- Stands still on a robot's central post; a pinion walks round it and swings the arm 170° each way.
- Datum: upper face of the post's bearing, z up.
- Post: ground to 70.02 mm up to z 27, relief to z 31, thread M65 x 2 to z 45. Two opposite keys 12 x 8 x 25, sunk 5, centred at z 13.
- A nut 85 across and 15 high presses on the wheel, which passes the force to the bearing.
- Pinion: module 2, 17 teeth, 20°, axis 107 mm from the post's, z 17 to 44.5.
- On the pinion's shaft a wheel 123 mm across turns at z 4 to 17.
- A lid closes the space at z 46.
- Torque 280 N m rated, 500 N m peak; play in the mesh 0.03 mm. Runs in oil.
- The shop can't grind tooth flanks.
- 1,000 a year.

The centre distance of 107 mm fixes 90 teeth. At 500 N m they carry 500 / 0.09 = 5.6 kN on a 26 mm face.

Flanks that can't be ground must stay true through hardening. So I hob them in tempered 42CrMo4, harden only the teeth by induction and grind the bore true to them afterwards. Each tooth is 0.015 mm thin, half the play.

The neighbouring wheel comes within 45.5 mm of the post's axis. Below the teeth there is therefore only a hub of 84 mm, which clears it by 3.5 mm, and the toothed rim starts at z 18, 1 mm above it. A recess 150 mm wide and 15 mm deep sinks the nut flush, 2 mm under the lid.

The bore is 69.94 mm, a shrink fit of 0.08 mm, with two keyways. It runs to z 29, past the end of the ground seat, so the nut clamps the wheel and not the post.

The part in CadQuery (millimetres):

```python
"""Fixed gear wheel. Heights are the robot's own: the bearing's upper face, the brief's z 0, lies at z 230."""

import math
import cadquery as cq

LEAD_IN = 0.5
PRESS, RING_FIT = 0.04, 0.02  # half this wheel's interference on the post, and the whole of a bearing ring's
THINNING = 0.015


def polar(radius, angle):
    return (radius * math.cos(math.radians(angle)), radius * math.sin(math.radians(angle)))


def half_tooth(module, teeth, radius, thinner):
    """Half the angle of a 20 degree involute tooth at a radius."""
    pressure = math.radians(20)
    here = math.acos(min(1, module * teeth / 2 * math.cos(pressure) / radius))
    return math.degrees((math.pi * module / 2 - thinner) / (module * teeth) + math.tan(pressure) - pressure - math.tan(here) + here)


def cut_teeth(blank, module, teeth, start, end):
    """Cuts the gaps of a spur gear into its blank; one tooth points along +x."""
    root, tip = module * (teeth / 2 - 1.25), module * (teeth + 2) / 2 + 0.05
    left, right = [
        [polar(r, s * (180 / teeth - half_tooth(module, teeth, r, THINNING))) for r in (root, 0.6 * root + 0.4 * tip, tip)]
        for s in (1, -1)
    ]
    gap = (
        cq.Workplane("XY", origin=(0, 0, start))
        .moveTo(*left[0])
        .threePointArc(left[1], left[2])
        .threePointArc((tip + 0.1, 0), right[2])
        .threePointArc(right[1], right[0])
        .close()
        .extrude(end - start)
        .val()
    )
    gaps = cq.Workplane("XY").polarArray(0, 180 / teeth, 360, teeth).eachpoint(lambda loc: gap.moved(loc))
    return blank.cut(gaps)


KEY_WIDTH, KEY_HEIGHT, KEY_SUNK = 12, 8, 5  # DIN 6885 A

PLANE_A = (19, 45)
MAIN_BEARING = (70, 100, 20)  # 32914
MAIN_JOURNAL = MAIN_BEARING[0] + RING_FIT
DECK = 293
UPPER_CUP = 210
MODULE, TEETH = 2, 90
WHEEL_START, WHEEL_END = DECK - PLANE_A[1], DECK - PLANE_A[0]
NUT_SEAT = 259  # here the nut presses on the wheel
KEY_REACH = 70 / 2 + KEY_HEIGHT - KEY_SUNK + 0.2

BOTTOM = UPPER_CUP + MAIN_BEARING[2]
HUB = 84 / 2
TIP = MODULE * (TEETH + 2) / 2
BORE = MAIN_JOURNAL / 2 - PRESS
RECESS = 150 / 2

blank = (
    cq.Workplane("XZ")
    .polyline([
        (HUB - LEAD_IN, BOTTOM),
        (HUB, BOTTOM + LEAD_IN),
        (HUB, WHEEL_START),
        (TIP - LEAD_IN, WHEEL_START),
        (TIP, WHEEL_START + LEAD_IN),
        (TIP, WHEEL_END - LEAD_IN),
        (TIP - LEAD_IN, WHEEL_END),
        (RECESS + LEAD_IN, WHEEL_END),
        (RECESS, WHEEL_END - LEAD_IN),
        (RECESS, NUT_SEAT),
        (BORE + LEAD_IN, NUT_SEAT),
        (BORE, NUT_SEAT - LEAD_IN),
        (BORE, BOTTOM + LEAD_IN),
        (BORE + LEAD_IN, BOTTOM),
    ])
    .close()
    .revolve(360, (0, 0, 0), (0, 1, 0))
)

keyways = cq.Workplane("XY").box(2 * KEY_REACH, KEY_WIDTH, 2000)

result = cut_teeth(blank, MODULE, TEETH, WHEEL_START, WHEEL_END).cut(keyways)
```
